Spray leaves this drone through rotary atomisers, and two of them hang under the rear wing. The holder has to be bonded to the wing's curved lower skin, with y measured aft from the wing's nose and z from its chord line. The chord is 215 mm. The atomiser points aft on an axis at z = -18, with its mounting flange at y = 226, just clear of the trailing edge.

Its body is 24 mm across and reaches 40 mm forward of the flange, with two M4 threads in its sides, left and right, 12 mm from the flange. A 3 mm cable and a 4 mm hose come down through a 24 mm hole in the skin at y = 138. It weighs 0.1 kg, sees 2 g and a 32 m/s airflow, and is swapped when worn. Eighty holders a year.

The forces are small: about 2 N of weight at 2 g. What matters is low drag, a good glue face and an easy swap. The shape is a streamlined body with a round socket and a hidden passage, which powder-printed PA12 makes in one piece. It's painted outside.

The pod starts to a slim nose at y = 112 and grows to 32 mm across at the flange. Its top is cut to the wing's lower surface with 0.15 mm left for glue.

The socket is 24.35 mm across and 40 mm deep, with a wall of about 3.8 mm at the sides and little over 1 mm at its thinnest, against the wing. Two side screws go through it into the atomiser, their heads in 8.2 mm spot faces, so the unit pulls out aft without touching the bond. An 18 mm wide channel runs from the skin's hole to the socket, to keep cable and hose out of the wind. Its floor lies at z = -24, and steps up to z = -19 ahead of y = 140, where the nose is slim. With the deeper floor all the way, its two lower corners would break out through the pod's underside from y = 128 to about 131, by up to about 2 mm, and let in wind and spray. The step leaves a wall of nearly 2 mm there and still clears the hose.

CAD program (build123d, mm):

```python
"""Atomiser pod."""

import math
from build123d import *

SKIN = 0.8
BOND = 0.15
RIM = 0.09
DRAFT = 2
PLAY = 0.35
CLEAR = {3: 3.4, 4: 4.5, 5: 5.5}  # ISO 273 medium
REAR_SHARE = 0.6
REAR_FOIL = (0, 215, 31, 0)
ATOMISER_Y = 226
ATOMISER_Z = -18
ATOMISER_D = 24
ATOMISER_IN = 40
ATOMISER_SCREW = 12
WING_ATOMISER_AT = Location((0, ATOMISER_Y, ATOMISER_Z), (-90, 0, 0))
FAR = 1200


def sin(degrees):
    return math.sin(math.radians(degrees))


def cos(degrees):
    return math.cos(math.radians(degrees))


def cut(*shapes):
    add(shapes, mode=Mode.SUBTRACT)


def slab(x=(-FAR, FAR), y=(-FAR, FAR), z=(-FAR, FAR)):
    return Solid.make_box(*(b - a for a, b in (x, y, z)), Plane((x[0], y[0], z[0])))


def rod(a, b, d):
    a, b = Vector(a), Vector(b)
    return Solid.make_cylinder(d / 2, (b - a).length, Plane(a, z_dir=b - a))


def peg(place, d, z0, z1):
    return place * rod((0, 0, z0), (0, 0, z1), d)


def spline(points, **how):
    return Edge.make_spline([Vector(p) for p in points], parameters=list(range(len(points) + len(how))), **how)


def smooth(rows, count):
    """Rows at even steps, on curves that pass through the given ones and never overshoot them."""
    steps = [math.hypot(b[0] - a[0], max(abs(v - u) for u, v in zip(a[1:4], b[1:4]))) for a, b in zip(rows, rows[1:])]
    rates = [[(v - u) / h for u, v in zip(a, b)] for a, b, h in zip(rows, rows[1:], steps)]
    slopes = [rates[0], *([2 * p * q / (p + q) if p * q > 0 else 0 for p, q in zip(a, b)] for a, b in zip(rates, rates[1:])), rates[-1]]
    out = []
    for i in range(count):
        s, k = i * sum(steps) / (count - 1), 0
        while k < len(steps) - 1 and s > steps[k]:
            s, k = s - steps[k], k + 1
        t, h = s / steps[k], steps[k]
        out.append(tuple((1 + 2 * t) * (1 - t) ** 2 * a + t * (1 - t) ** 2 * h * p + t * t * (3 - 2 * t) * b + t * t * (t - 1) * h * q
                         for a, b, p, q in zip(rows[k], rows[k + 1], slopes[k], slopes[k + 1])))
    return out


def naca(u):
    return 10 * (0.2969 * math.sqrt(u) - 0.126 * u - 0.3516 * u ** 2 + 0.2843 * u ** 3 - 0.1036 * u ** 4)


def foil_point(row, share, s, inset=0):
    """A point of the upper (share > 0) or lower surface; s runs from 0 at the nose to 1 at the blunt tail."""
    x, nose, tail, thick, z = row
    u = s * s
    high = abs(share) * thick * naca(u) + SKIN * u - inset * (naca(u) if u < 0.3 else 1)
    return x, nose + (tail - nose) * (0.015 * s + 0.985 * u) + inset * max(1 - u / 0.3, 0) ** 2, z + math.copysign(1, share) * (RIM + high)


def foil_wire(row, share, inset=0, least=1.2):
    """A whole section, which ends where it gets thinner than least."""
    end = 1
    while foil_point(row, share, end, inset)[2] - foil_point(row, share - 1, end, inset)[2] < least:
        end -= 0.001
    top, low = ([foil_point(row, side, end * k / 10, inset) for k in range(11)] for side in (share, share - 1))
    top[0] = low[0] = (*top[0][:2], row[4])
    return Wire([spline(top), Edge.make_line(top[-1], low[-1]), spline(low[::-1])])


def wing(rows, share=0.5, inset=0, least=1.2):
    return Solid.make_loft([foil_wire(row, share, inset, least) for row in rows])


def hull(rows, count, inset=0):
    """A body along y through rounded sections that lean in from x = 0 by the draft."""
    rows, wires = smooth(rows, count), []
    for k, (y, z0, z1, half, n) in enumerate(rows):
        a, b = rows[max(k - 1, 0)], rows[min(k + 1, count - 1)]
        low, top, side = (inset * min(math.hypot(1, (b[i] - a[i]) / (b[0] - a[0])), 1.6) for i in (1, 2, 3))
        z0, z1, points = z0 + low, z1 - top, []
        for turn in range(0, 181, 15):
            r = (abs(cos(turn)) ** n + abs(sin(turn)) ** n) ** (-1 / n)
            x = (half - side) * r * sin(turn) if turn < 180 else 0
            points.append((x, y, (z0 + z1) / 2 - ((z1 - z0) / 2 - x * sin(DRAFT)) * r * cos(turn)))
        wires.append(Wire([spline(points), spline([(-x, y, z) for x, y, z in points[::-1]])]))
    return Solid.make_loft(wires)


def radial(angle, r, z):
    return Rot(0, 0, angle) * Location((r, 0, z), (0, 90, 0))


def rear_wing(x0, x1, inset=0):
    return wing([(x0, *REAR_FOIL), (x1, *REAR_FOIL)], REAR_SHARE, inset)


def atomiser_screws(place):
    return [place * radial(angle, ATOMISER_D / 2 + 3, -ATOMISER_SCREW) for angle in (0, 180)]


def atomiser_socket(place):
    """What is cut for an atomiser, whose mouth is at z = 0 of that place."""
    return [peg(place, ATOMISER_D + PLAY, -ATOMISER_IN, 1), *(peg(screw, d, *span) for screw in atomiser_screws(place) for d, span in ((CLEAR[4], (-5, 0)), (8.2, (0, 6))))]


with BuildPart() as pod:
    add(hull([(112, -14, -2, 7, 2), (135, -28, 0, 15, 2.2), (170, -33, -1, 16, 2.1), (ATOMISER_Y, ATOMISER_Z - 16, ATOMISER_Z + 16, 16, 2)], 10))
    cut(rear_wing(-30, 30, -BOND))
    cut(*atomiser_socket(WING_ATOMISER_AT))
    # The channel for cable and hose, shallower in the slim nose
    cut(*(slab((-9, 9), (y, ATOMISER_Y - ATOMISER_IN + 1), (z, 0)) for y, z in ((128, -19), (140, -24))))

result = pod.part
```
